The rear wheel of our rope robot is split so that a rubber liner can be clamped in its groove. You are designing the loose half; we need one a year.

Datum is the wheel's axis and mid-plane. The fixed half offers a spigot of 89.9 mm diameter that ends 6.5 mm from the mid-plane. It also has a flat face at 4.3 mm, from the spigot out to radius 54, with six M3 threads at radius 50. Its own lip reaches radius 65 and 9.5 mm to the side. The liner starts at radius 54 with a half-width of 4.6 mm, and its sides flare by 15 degrees up to radius 62. It should be squeezed by 0.3 mm on each side.

The wheel carries 75 N on a rope that wedges in a 60 degree V. On the floor it rolls on its bare rims. The frame begins 13 mm from the mid-plane, at the sides of the deck's slot.

The rope pushes this half outwards. With 75 N in a 60 degree V each flank takes 75 N, of which 75 x cos 30° = 65 N acts sideways. Six M3 screws hold that with ease, so the liner and the rim set the shape.

It is a ring turned from 6061, 130 mm outside, with a 90 mm bore that centres on the spigot. The inner face lies at 4.3 mm. From radius 54 it flares by 15 degrees, parallel to the liner, which gives the 0.3 mm squeeze all the way up.

The body is 3.2 mm thick at the screws. Its outer face is recessed 2 mm below the rim, so low button heads do not stand out. The lip is about 2.2 mm thick at radius 65 before its edges are broken, which leaves a land of about 1.1 mm on the floor. Its groove edge is chamfered 0.3 mm to spare the rope.

The model, in CadQuery:

```python
"""Rear flange."""

import math
import cadquery as cq

REAR_R = 65
CLEAR = {2: 2.4, 2.5: 2.9, 3: 3.4, 4: 4.5, 5: 5.5, 6: 6.6, 8: 8.4}
LEAD = 0.5                                  # lead-in chamfer
EDGE_BREAK = 0.3                            # on cut edges that a hand or the rope meets
WHEEL_W = 19
GROOVE_DEPTH = 11
GROOVE_ROOT = 8.6
FLARE = 15
WHEEL_BOLT_IN, WHEEL_SPIGOT_IN, WHEEL_RECESS_IN, WHEEL_RECESS = 15, 20, 8, 2   # measured in from the rim

LIP = GROOVE_ROOT / 2 + GROOVE_DEPTH * math.tan(math.radians(FLARE))   # half the groove's mouth
FLANGE_FACE = WHEEL_W / 2 - WHEEL_RECESS


def flange_section(r):
    """The (r, z) corners of the turned section, chamfers included."""
    flare = math.radians(FLARE)
    return [
        (r - WHEEL_SPIGOT_IN, GROOVE_ROOT / 2 + LEAD),
        (r - WHEEL_SPIGOT_IN + LEAD, GROOVE_ROOT / 2),
        (r - GROOVE_DEPTH, GROOVE_ROOT / 2),
        (r - EDGE_BREAK * math.cos(flare), LIP - EDGE_BREAK * math.sin(flare)),
        (r, LIP + EDGE_BREAK),
        (r, WHEEL_W / 2 - 0.8),
        (r - 0.8, WHEEL_W / 2),
        (r - WHEEL_RECESS_IN, WHEEL_W / 2),
        (r - WHEEL_RECESS_IN - WHEEL_RECESS, FLANGE_FACE),
        (r - WHEEL_SPIGOT_IN, FLANGE_FACE),
    ]


r = REAR_R

bolt_holes = (
    cq.Workplane("XY")
    .polarArray(r - WHEEL_BOLT_IN, 0, 360, 6)
    .circle(CLEAR[3] / 2)
    .extrude(WHEEL_W)
)

result = (
    cq.Workplane("XZ")
    .polyline(flange_section(r))
    .close()
    .revolve(360, (0, 0, 0), (0, 1, 0))
    .cut(bolt_holes)
)
```
